A raised floor post has a column of two lipped channels, each 41 x 41 mm with a 22 mm opening, standing back to back. The part wanted closes their upper ends and carries the floor's levelling nut, whose 42.8 mm flange turns on its top, 20.5 mm from the column's centre over one channel's hollow. On the same axis it holds an upright guide tube of DN 20 pipe, 26.5 to 27.3 mm across as sold, that hangs into the hollow. The nut brings 4 kN down and the tube 180 N m of tilt, so this part must also keep that channel's lips from spreading. Lengthwise the column may grow from 82 to 110 mm, and both openings must stay clear from 200 mm below the channel ends. Air is sometimes damp and must stay free of whiskers; 3,000 a year.

One bent plate can do both jobs: the top carries the nut, and a leg welded across the lips ties the channel shut. I use 6.35 mm DD11, a steel that bends well, laser cut and bent once on the brake.

A full-width bend would rest its inside radius on the channel's end. So only a 21 mm neck bends, with 0.5 mm a side to spare in the opening, and its 5 mm radius drops between the lips. Reliefs 4 mm wide free it from the plate. Below the bend the leg widens to 41 mm and reaches 44 mm below the channel ends. The whole is 88.4 mm long.

The 27.5 mm hole passes the largest pipe, and the weld bridges the gap round smaller ones. Its edge lies 1.75 mm from the bend, so it is drilled after bending. About 3 mm of steel remains between hole and relief, where I expect local yielding under tilt. Hot-dip zinc follows welding.

CAD program (OpenSCAD, mm):

```openscad
// Cap. The underside lies on z = 0, and the leg's inner face on the lips.

$fn = 96;

BASE_T = 6.35;
STRUT = 41;
CAP_T = BASE_T; // cut from plate of the same gauge as the base plate at the column's foot
CAP_R = 4;
CAP_BEND_R = 5;
NECK_W = 21; // passes between the lips
LEG_TOP = 6.5; // below the channel ends
LEG_END = 44;
RELIEF_W = 4; // beside the neck
RELIEF_L = 8.5;
CAP_HOLE = 27.5; // passes DN 20 pipe as sold, 26.5 to 27.3 across (EN 10255); the welds bridge the gap
STUD_X = STRUT / 2; // over the hollow of one channel

bend_x = STRUT - CAP_BEND_R;
relief_y = (NECK_W + RELIEF_W) / 2;
eps = 0.01;

function arc(r, from, to, steps = 24) =
    [for (i = [0 : steps]) let (a = from + (to - from) * i / steps) r * [cos(a), sin(a)]];

module rounded_rect(size, r) {
    offset(r = r)
        square([size.x - 2 * r, size.y - 2 * r], center = true);
}

module notch() {
    translate([STRUT, 0])
        square([2 * CAP_BEND_R, NECK_W + 2 * eps], center = true);
}

module reliefs() {
    for (y = [-relief_y, relief_y])
        hull()
            for (x = [-1, 1] * (RELIEF_L - RELIEF_W / 2))
                translate([STRUT + x, y])
                    circle(d = RELIEF_W);
}

module plate() {
    linear_extrude(CAP_T)
        difference() {
            rounded_rect([2 * STRUT, STRUT], CAP_R);
            notch();
            reliefs();
            translate([STUD_X, 0])
                circle(d = CAP_HOLE);
        }
}

// runs on by eps into the plate and the neck
module bend() {
    outer_r = CAP_BEND_R + CAP_T;
    translate([bend_x, 0, -CAP_BEND_R])
        rotate([90, 0, 0])
            linear_extrude(NECK_W, center = true)
                polygon(concat(
                    [[-eps, outer_r]],
                    arc(outer_r, 90, 0),
                    [[outer_r, -eps], [CAP_BEND_R, -eps]],
                    arc(CAP_BEND_R, 0, 90),
                    [[-eps, CAP_BEND_R]]
                ));
}

module leg() {
    leg_h = LEG_END - LEG_TOP;
    translate([STRUT, 0, -LEG_END])
        rotate([90, 0, 90])
            linear_extrude(CAP_T) {
                translate([0, leg_h / 2])
                    rounded_rect([STRUT, leg_h], 1);
                // neck
                translate([-NECK_W / 2, 0])
                    square([NECK_W, LEG_END - CAP_BEND_R]);
            }
}

module cap() {
    union() {
        plate();
        bend();
        leg();
    }
}

cap();
```
